Five keys in the bottom edge of a television work five tactile switches. Datum: z = 0 on the two bosses that carry the piece, y = 0 at the switch board's front edge, y inward.

- The board is 88 x 25 x 1.6 mm, its near face at z 15. Its two 2.9 mm screws pass through this piece at x ±27, y 18.5.
- Plungers lie at x 0, ±18 and ±36, z 20.6, with their tips at y 1.0, facing the keys. Each needs 1.6 N and clicks after 0.25 mm.
- A rubber cushion 1.5 mm thick is stuck to each key, 0.3 mm from its plunger at rest.
- After the click the cushion gives 0.45 mm; then the board's edge must stop the key.
- At most 4 N opposite the switch; keys return by themselves.
- The opening in the housing is 91 mm wide and ends at z 25.
- Flame-retardant, indoors, 100,000 a year.

Five loose keys would need five guides and five springs. I make one ABS V0 moulding in which each key is a finger that bends at its root.

A finger is 16 mm wide, 1.4 mm thick at the bottom, and stands 22 mm free of a 2 mm bar. Opposite the plunger, 18.6 mm from the root, its stiffness is about 2.9 N/mm. The 0.55 mm to the click costs 1.6 N, and with the switch's 1.6 N the press is 3.2 N. At full stroke, 1.0 mm, the root strains by 1.5 x 1.37 x 1.0 / 18.6² = 0.6%, which ABS takes again and again.

The fingers stand about 0.8 mm from the board's edge, so the edge stops them near that stroke; as they bend and do not hinge, it may reach 1.2 mm. Two bosses with 3.2 mm holes carry the board at z 15, and three ribs prop it near its front. Everything rises from the bar along the mould's pull, with half a degree of draft on the fingers, so the tool needs no slides.

The model, in CadQuery:

```python
"""Key strip. A bar with five fingers, which lie in the cabinet's bottom wall and bend at the bar.

z = 0 is the brief's; y = 0 is the middle of the fingers' foot, 1.34 mm outside the board's front edge.
KEY_BOARD_Y, KEY_BOARD_Z and KEY_Z are places in the television, from the middle of its screen and from its face.
"""

from math import radians, tan
import cadquery as cq


def pairs(*places):
    """Each place, and its mirror image on the other side."""
    return [(side * x, *rest) for x, *rest in places for side in (-1, 1)]


def shifted(places, by):
    return [(x + by[0], y + by[1]) for x, y in places]


RIB = 1.6
SMALL = 2.9  # screws for plastic
CLEAR = {SMALL: 3.4}
PCB_T = 1.6
KEY_BOARD, KEY_BOARD_Y, KEY_BOARD_Z, KEY_SCREWS = (88, 25), -305.5, 27, pairs((27, 6))
SWITCH_GAP, SWITCH_TRAVEL = 0.3, 0.25
OVERTRAVEL = 0.45
KEY_STROKE = SWITCH_GAP + SWITCH_TRAVEL + OVERTRAVEL
KEY_XS, KEY_W, KEY_T, KEY_L, KEY_DRAFT, KEY_Z, KEY_BAR_T = (-36, -18, 0, 18, 36), 16, 1.4, 24, 0.5, 12, 2  # input, volume, channel
KEY_SWITCH_AXIS = 4
KEY_STOP = KEY_BOARD_Z + PCB_T - KEY_Z - KEY_BAR_T  # from a key's root to the board's edge, which stops it
KEY_LEVER = KEY_STOP + KEY_SWITCH_AXIS
KEY_Y = KEY_BOARD_Y - KEY_BOARD[1] / 2 - KEY_STROKE * KEY_STOP / KEY_LEVER - KEY_T / 2 + (KEY_STOP + KEY_BAR_T) * tan(radians(KEY_DRAFT))


def peg(d, z0, z1, draft):
    """A round peg, d across at z1, which widens by draft toward z0."""
    length = abs(z1 - z0)
    return cq.Solid.makeCone(
        d / 2 + length * tan(radians(draft)), d / 2, length, cq.Vector(0, 0, z0), cq.Vector(0, 0, z1 - z0)
    )


screws = shifted(KEY_SCREWS, (0, KEY_BOARD_Y - KEY_Y))
bar_h = screws[0][1] + 6

bar = (
    cq.Workplane("XY", origin=(0, (bar_h - KEY_T / 2 - 0.3) / 2, 0))
    .placeSketch(
        cq.Sketch()
        .rect(KEY_XS[-1] - KEY_XS[0] + KEY_W + 1, bar_h + KEY_T / 2 + 0.3)
        .vertices()
        .fillet(1)
    )
    .extrude(KEY_BAR_T, taper=1)
)
fingers = (
    cq.Workplane("XY")
    .pushPoints([(x, 0) for x in KEY_XS])
    .rect(KEY_W, KEY_T)
    .extrude(KEY_L, taper=KEY_DRAFT)
)
bosses = cq.Workplane("XY").pushPoints(screws).eachpoint(peg(6.5, KEY_BAR_T, KEY_BOARD_Z - KEY_Z, 1))
# props under the board
props = (
    cq.Workplane("XY")
    .pushPoints([(x, 8.5) for x in KEY_XS[::2]])
    .rect(RIB, 6)
    .extrude(KEY_BOARD_Z - KEY_Z, taper=0.5)
)
holes = cq.Workplane("XY").pushPoints(screws).eachpoint(peg(CLEAR[SMALL] - 0.2, KEY_L, 0, 0.5))

strip = (
    bar.union(fingers)
    .union(bosses)
    .edges(cq.selectors.RadiusNthSelector(-1))  # the round roots of the bosses
    .fillet(0.6)
    .union(props)
    .cut(holes)
)

result = strip
```
